A toothed belt in a brush drive needs a roller that presses on the smooth back of its slack run.
- Belt: 12 mm wide, 0.8 m/s.
- Bearing: sealed stainless 6000, 10 × 26 × 8 mm, with extra internal play. Its outer ring turns with the roller, which it must hold without other parts.
- The bracket's face is 9 mm from the bearing's middle. A 14 mm spacer stands between them.
- Load: at most about 200 N, if a jolt reverses the belt's pull.
- The closed housing reaches 55 °C on a hot day and is damp inside.
- Two per machine, 300 a year.

The ring turns with the roller, so it needs a grip that lasts when warm. The roller is turned from 6061.

The seat is bored to 26 P7, which is 0.014 to 0.035 mm under the bearing's 26 mm. At 55 °C aluminium outgrows the stainless ring by about 26 × 35 × 0.000012 = 0.011 mm. An average fit of some 0.02 mm keeps about half its grip; one at the loose limit, on a bearing at its own lower limit of 0.009 mm under, starts with only 0.014 − 0.009 = 0.005 mm and ends 0.006 mm loose. So the press fit alone doesn't hold every ring on a hot day, and each ring is also bonded in, with a bearing retaining compound that cures on bare stainless and aluminium. The roller is warmed to 100 °C, which opens the seat by 26 × 80 × 0.000023 = 0.048 mm, so even the tightest ring drops in without wiping off the thin film on its clean outside. The compound is kept off the seals. Roller and bearing then stay at 70 °C until it is hard. It fills the gap that the loosest ring has at that heat, and by 55 °C the roller has closed on it by 26 × 15 × 0.000012 = 0.005 mm, so that ring is held too. That loosest case still needs a warm test, with the compound in. The bearing's extra play allows for the squeeze.

The rim is 36 mm across and 14 mm wide, so the belt has 1 mm to spare on each side. That leaves 2 mm to the bracket. A lip with a 22 mm bore stops the bearing at one end and clears the spacer by 4 mm all round. The seat runs out through the other end, so rim and seat can be cut in one holding and run true to each other.

CAD program (build123d, mm):

```python
"""Idler roller."""

from build123d import *

IDLER_BEARING = (10, 26, 8)
LEAD_IN = 0.5
IDLER_D = 36
IDLER_W = 14
IDLER_LIP = 22
ROLLER_GRIP = 0.025  # the middle of P7, which stays tight when warm; the loose limit doesn't, so the ring is also bonded in with retaining compound, hardened at 70 °C. The bearing has C3 play for the squeeze


def outline(points, plane=Plane.XY):
    """A polygon through (u, v) or (u, v, corner radius)."""
    with BuildSketch() as sketch:
        with BuildLine():
            Polyline(*[p[:2] for p in points], close=True)
        make_face()
        for u, v, r in (p for p in points if len(p) == 3):
            fillet(sketch.vertices().sort_by_distance((u, v, 0))[0], r)
    return plane * sketch.sketch


def steps(start, *rounds, bore=False, lead_in=LEAD_IN):
    """The (r, z) line of a stepped shaft or bore from (diameter, end) pairs, with a lead-in on each free edge."""
    way, line = -1 if bore else 1, []
    for k, (d, end) in enumerate(rounds):
        low = k == 0 or way * (d - rounds[k - 1][0]) > 2 * lead_in
        high = k == len(rounds) - 1 or way * (d - rounds[k + 1][0]) > 2 * lead_in
        line += [(d / 2 - way * lead_in, start), (d / 2, start + lead_in)] if low else [(d / 2, start)]
        line += [(d / 2, end - lead_in), (d / 2 - way * lead_in, end)] if high else [(d / 2, end)]
        start = end
    return line


def half_section(outside, inside=None):
    """The sketch that a round piece is revolved from; both lines rise along z."""
    inside = inside or [(0, outside[0][1]), (0, outside[-1][1])]
    return outline(list(dict.fromkeys(outside + inside[::-1])), Plane.XZ)


RACE_HALF = IDLER_BEARING[2] / 2
ROLLER_PROFILE = steps(-IDLER_W / 2, (IDLER_D, IDLER_W / 2))
ROLLER_INSIDE = steps(-IDLER_W / 2, (IDLER_LIP, -RACE_HALF), (IDLER_BEARING[1] - ROLLER_GRIP, IDLER_W / 2), bore=True)  # P7

with BuildPart() as roller:
    revolve(half_section(ROLLER_PROFILE, ROLLER_INSIDE), Axis.Z)

result = roller.part
```
